Hold an ultrasonic sensor on the front bumper of a small self-driving truck, looking forward and 20° upward.

The bumper offers a level round bar, 7 mm across. Take the bar's centre as datum, with one axis along the line of sight and one "up" at right angles to it. The sensor sits on a board 20 mm wide, 22 mm high and 1.6 mm thick, which reaches from 9.5 below the line of sight to 12.5 above it. Seven 1 mm lead holes lie in a row 10.9 above, and their wires leave from the back. Two 3.1 mm fixing holes lie 7.3 either side of the board's middle, the one on the truck's left 6.9 below the line of sight and the other 7 above it. The rest of the back is flat.

Board and sensor weigh about 4 g. In a head-on knock the sensor touches first, and up to 225 N presses it back toward the bar. Neither the bar nor the board may be drilled. One a year, for dry, dusty ground.

With no drilling allowed, the joint to the bar is glued. So is the board: only one of its fixing holes lies over the pad, whose 2 mm would give a screw little thread, and glue holds 4 g easily. A saddle of 7.04 mm bore, 14 mm long, wraps about a third of the bar and gives some 100 mm² of glue. The tilt is set by turning the bracket on the bar before the glue cures.

The board lies on a pad 17 × 22 × 2 mm, with its back 6 mm ahead of the bar's centre. The pad stops 9.5 mm above the line of sight, 0.9 mm short of the lead holes, so the wires pass behind it.

A knock presses the stem against the bar over 14 × 6 mm, less than 3 MPa. The bracket will stand that; the sensor may not.

It is sintered from PA12, because one small piece with a curved saddle needs no tool that way.

CAD program (CadQuery, mm):

```python
"""Sonar bracket, drawn where it sits on the truck.

The origin is on the floor under the front axle; -y is forward, +x the truck's left, z up.
The bar's centre is at y = -113, z = 123 (HOOP_TOP). The plane SONAR starts there, with
its z along the line of sight, its y "up" and x = 0 at the board's middle.
"""

import math
import cadquery as cq

HOOP_TOP = (-113, 123)
SONAR_TILT = 20
SONAR_DROP = 3.5

SONAR = cq.Plane(
    origin=(0, *HOOP_TOP),
    xDir=(1, 0, 0),
    normal=(0, -math.cos(math.radians(SONAR_TILT)), math.sin(math.radians(SONAR_TILT))),
)

plate = (
    cq.Workplane(SONAR)
    .workplane(offset=4)
    .moveTo(-6, -12.5)
    .rect(17, 12.5 + 13 - SONAR_DROP, centered=False)
    .extrude(2)
    .edges(cq.selectors.ParallelDirSelector(SONAR.zDir))
    .fillet(1)
)
block = (
    cq.Workplane(SONAR)
    .workplane(offset=1)
    .moveTo(-6, -3)
    .rect(14, 6, centered=False)
    .extrude(3)
)
rod = cq.Workplane("YZ", origin=(-9, *HOOP_TOP)).circle(7.04 / 2).extrude(18)

bracket = plate.union(block).cut(rod)  # saddle on the bar

result = bracket
```
